- Foot on which a 300 g toy robot stands while its body spins. It is lowered 18 mm from the pelvis and drawn up again.
- Datum: the cone's axis, z = 0 at the floor side.
- Carried by a steel stem, hexagon 4 mm across flats, whose lower end is at z = 10.2 and has an M2 thread 5.5 mm deep.
- When drawn up, the pelvis is at z = 19.6, with a 10 mm hole round the stem.
- The closed boots leave 38 mm between them.
- A soft ring goes underneath: 0.9 mm thick under the rim, with an upstand of 28.9 mm outside diameter to z = 2.9.
- Loads: 2.9 N of weight; about 15 N at mid stroke if pushed, more near the ends; 20 mN m of torque.
- A finger must not be drawn in between cone and pelvis.
- 200,000 a year.

The wider the foot, the steadier the toy, so I take 33 mm of the 38 mm between the boots.

The finger decides the profile. A flat-topped disc would close on the pelvis like a press. Instead the flank sweeps up from the rim to a tip of 3.6 mm radius at z = 20.4, which ends 0.8 mm inside the pelvis hole. A finger meets a slope and is pushed aside.

Inside, the cone is a hollow ABS skin with a central post. The post has a hexagon socket 10.2 mm deep that takes the torque, so the M2 screw only pulls the cone up against the stem. Its head bears from below on a 1.6 mm floor. The post is at least 1.1 mm thick at the hexagon's corners.

The soft ring presses into a step of 14.2 mm radius, smaller than its upstand by 0.25 mm.

The mould opens along the axis: the core forms the hollow, the cavity the socket, and no slides are needed.

CAD program (build123d, mm):

```python
"""Cone. Its flank runs on into the pelvis hole and pushes a finger aside; a slip clutch in the toy's lift drive limits that push to about 15 N at mid stroke, more near the ends."""

import math
from build123d import *

RIB_DRAFT = 0.6
CONE_Z = 23.8
CURVE = 1
STEM_AF = 4
STEM_Z = (34, 87.1)
CONE_R, CONE_WAIST, CONE_TOP, PAD_T = 16.5, (6.2, 17.4), (3.6, 20.4), 0.9  # (r, z)


def slope(degrees):
    return math.tan(math.radians(degrees))


def beside(points, by, closed=True):
    """The points moved to the right of their way."""
    out = []
    for k, p in enumerate(points):
        ways = [Vector(b[0] - a[0], b[1] - a[1]).normalized() for a, b, there in ((points[k - 1], p, k > 0), (p, points[(k + 1) % len(points)], k < len(points) - 1)) if closed or there]
        way = (ways[0] + ways[-1]) * (by / (1 + ways[0].dot(ways[-1])))
        out.append((p[0] + way.Y, p[1] - way.X, *p[2:]))
    return out


def outline(points, y, grow=0.0):
    """The closed wire through points (x, z) at y."""
    area = sum(a[0] * b[1] - a[1] * b[0] for a, b in zip(points, points[1:] + points[:1]))
    points, edges, run = beside(points, grow if area > 0 else -grow), [], []
    for p in points + points[:1]:
        run.append((p[0], y, p[1]))
        if len(p) == 2 and len(run) > 1:
            edges.append(Edge.make_line(*run) if len(run) == 2 else Edge.make_three_point_arc(*run) if len(run) == 3 else Edge.make_spline(run))
            run = run[-1:]
    return Wire(edges)


def polar(at, r, degrees):
    return at[0] + r * math.cos(math.radians(degrees)), at[1] + r * math.sin(math.radians(degrees))


def turned(points):
    """The face (r, z) of a revolved piece."""
    return Face(outline(points, 0))


def hexagon(af, z0, z1, draft=0.0):
    """A hexagon bar or hole along z that is af across at z0."""
    ends = [Wire.make_polygon([(*polar((0, 0), (af + 2 * abs(z - z0) * slope(draft)) / math.sqrt(3), 60 * k), z) for k in range(6)]) for z in (z0, z1)]
    return Solid.make_loft(ends, ruled=True)


socket, roof = STEM_Z[0] - CONE_Z, CONE_WAIST[1] - 0.8
with BuildPart() as cone:
    revolve(turned([(CONE_R, PAD_T), (CONE_R, 2.1), (15.5, 2.7), (12.5, 8.3, CURVE), CONE_WAIST, CONE_TOP, (1.15, CONE_TOP[1]), (1.15, socket - 1.6),
                    (3.8, socket - 1.6), (3.9, roof), (5, roof), (11.2, 7.6, CURVE), (13.7, 3), (14.2, 3), (14.2, PAD_T)]), Axis.Z)
    add(hexagon(STEM_AF + 0.04, socket, CONE_TOP[1] + 0.2, RIB_DRAFT), mode=Mode.SUBTRACT)

result = cone.part
```
